- Fixes a folding propeller to a motor's plain shaft on a model aircraft, removable with a spanner.
- Datum: the part's motor-side end, z = 0, rearward positive.
- Shaft: 3.17 mm, with a 0.3 mm end chamfer; it reaches z = 8.
- A cone ring surrounds it from z = 1.4: 6.6 mm at its mouth, closing 11.9° to the axis, down to a 5.2 mm bore.
- Propeller hub and washer end at z = 16.2. A standard M5 nut, 4.7 mm high, follows and pulls the ring's cone tight.
- The spinner's boss stands on the part's end at z = 22.2, held by an M2 screw that enters 4.2 mm.
- Torque 0.136 N m at 20 A; up to 15,500 rpm, so it must run true.
- 5,000 a year.

A plain shaft has no flat to drive, so it must be gripped all round. I turn cone, thread and stud from one aluminium bar, which keeps them concentric.

The cone falls from 7.2 to 5 mm over 5.2 mm and matches the ring. A 0.6 mm slit, 8 mm deep, lets it close the 0.03 mm between its 3.2 mm bore and the shaft. The full bore ends at 7.8 mm and a 3 mm pilot goes on, so the shaft stops there at a known depth.

With friction of 0.15 the grip needed is 0.136 / (0.15 × 0.00159) = 570 N, which takes about 570 × tan 20.4° = 210 N from the nut. Where the slit runs on behind the cone, the stud has about 10.5 mm² left, so it sees 20 MPa.

The M5 thread is 10 mm long. The end is tapped M2, 5 mm deep, for the spinner.

The part in CadQuery (millimetres):

```python
"""Collet. The nut draws its slit cone into the ring, which shuts it on the motor's shaft."""

from math import radians, tan
import cadquery as cq

COLLET_D = 7.2
CONE_L = 5.2
STUD_D = 5
COLLET_L = 22.2
COLLET_BORE, COLLET_DEEP, PILOT_D, PILOT_DEEP = 3.2, 7.8, 3, 9  # the shaft stops on the end of the reamed bore
SLIT_W, SLIT_L = 0.6, 8
STUD_TAP = 5
STUD_DRILL = 6.5


def turned(profile):
    """A body of revolution about z, from its profile (r, z)."""
    return cq.Workplane("XZ").polyline(profile).close().revolve(360, (0, 0), (0, 1))


def collet_profile():
    r = STUD_D / 2
    return [(0, 0), (COLLET_D / 2, 0), (r, CONE_L), (r, COLLET_L - 0.5), (r - 0.5, COLLET_L), (0, COLLET_L)]


def drilled(d, depth):
    """A hole with its drill's point, along z from 0."""
    way = 1 if depth > 0 else -1
    return turned([(0, 0), (d / 2, 0), (d / 2, depth), (0, depth + way * d / 2 * tan(radians(31)))])


collet = (
    turned(collet_profile())
    .cut(drilled(PILOT_D, PILOT_DEEP))
    .cut(cq.Workplane("XY").circle(COLLET_BORE / 2).extrude(COLLET_DEEP))
    .cut(drilled(1.6, -STUD_DRILL).translate((0, 0, COLLET_L)))
    .cut(cq.Workplane("XY", origin=(0, 0, COLLET_L)).circle(1).extrude(-STUD_TAP))
    .cut(cq.Workplane("XY").box(2 * COLLET_D, SLIT_W, 2 * SLIT_L))
)

result = collet
```
